Please design the piece that clamps the front rubber blade of a floor squeegee to its beam. The beam's front wall is hollow towards the front, with a radius of 1,000 mm. It is 618 mm long, 4 mm thick, and reaches from 18 to 58 mm above the floor. The blade is 3 mm rubber, 624 mm long and 58 high. It stands on the floor and has notches 10 mm high along its lower edge to let water in. The blade must lie flat on the wall along its whole length, and its lower part must stay free to bend. Both blades together press on the floor with up to 60 N, so drag is about 40 N at most. The piece lives in dirty water and detergent. One per robot, 200 a year.

The drag is small, so even pressure on the rubber settles the shape. The strap is 2 mm stainless 304, 20 mm high and about 600 mm from end to end. It is laser cut flat with its holes, then rolled to the curve and powder coated black.

It is rolled because of the curve's depth. Between two screws 110 mm apart the arc departs from a straight line by 110² / (8 × 996) = 1.5 mm, half the blade's thickness. A strap that stayed straight there would grip the rubber unevenly.

Six holes of 4.5 mm take M4 screws into the beam's wall, at 55, 165 and 275 mm to each side of the middle.

The strap lies from 24 to 44 mm above the floor. Its lower edge is 6 mm above that of the wall, so the rubber can bend and the notches stay open. It ends about 10 mm short of the blade at each side.

The part in build123d (millimetres):

```python
"""Front strap."""

from math import asin, cos, sin, sqrt
from build123d import *

BEAM_HALF = 312
FRONT_R, FRONT_APEX, FRONT_BLADE_T = 1000, 168, 3  # front face of the beam's front wall: radius, and y at the middle, from the drive axle; thickness of the blade
STRAP_T = 2
STRAP_Z = 34
STRAP_H = 20
FRONT_BOLT_X = (55, 165, 275)
CLEAR = {3: 3.4, 4: 4.5, 5: 5.5, 6: 6.6, 8: 9}  # clearance holes
LEFT, RIGHT, AFT, FORE, UP, DOWN = (Vector(v) for v in ((1, 0, 0), (-1, 0, 0), (0, 1, 0), (0, -1, 0), (0, 0, 1), (0, 0, -1)))
HANGING = (Align.CENTER, Align.CENTER, Align.MAX)
CUT = Mode.SUBTRACT


def at(point, out=UP, along=None):
    """A place whose z points out, and whose x lies along the given way."""
    return Location(Plane(point, x_dir=along, z_dir=out))


def across(v):
    return Vector(-v.X, v.Y, v.Z)


def pair(*places):
    """The places, and then the same on the other side of the robot."""
    return [*places, *(at(across(p.origin), across(p.z_dir), across(p.x_dir)) for p in map(Plane, places))]


def below(places, depth):
    return [place * Pos(0, 0, -depth) for place in places]


def drill(places, d, depth, start=-1):
    """Holes down the z of each place, in the part that is being built."""
    with Locations(*below(places, start)):
        Cylinder(d / 2, depth - start, align=HANGING, mode=CUT)


def on_arc(radius, apex, xs, out, way):
    """Places at strap height on both halves of an arc of the squeegee, that far out from it."""
    normals = [Vector(x, sqrt(radius**2 - x**2)) / radius for x in xs]
    return pair(*(at(Vector(0, apex - radius, STRAP_Z) + n * (radius + out * way), n * way, UP.cross(n)) for n in normals))


FRONT_BOLTS = on_arc(FRONT_R, FRONT_APEX, FRONT_BOLT_X, FRONT_BLADE_T + STRAP_T, -1)


def arc_band(plane, radius, apex, out, thickness, half):
    """A strip along an arc of the squeegee, from that far outside it, with ends square to the arc."""
    turn = asin(half / radius)
    with BuildSketch(plane) as sketch:
        with BuildLine():
            sides = [[(r * sin(a), apex - radius + r * cos(a)) for a in (-turn, 0, turn)] for r in (radius + out, radius + out + thickness)]
            for points in sides:
                ThreePointArc(*points)
            for k in (0, 2):
                Line(sides[0][k], sides[1][k])
        make_face()
    return sketch.sketch


def rolled_strip(radius, apex, out, thickness, half, low, high):
    extrude(arc_band(Plane.XY.offset(low), radius, apex, out, thickness, half), high - low)


with BuildPart() as part:
    rolled_strip(FRONT_R, FRONT_APEX, -FRONT_BLADE_T - STRAP_T, STRAP_T, BEAM_HALF - 10, STRAP_Z - STRAP_H / 2, STRAP_Z + STRAP_H / 2)
    drill(FRONT_BOLTS, CLEAR[4], 3)

result = part.part
```
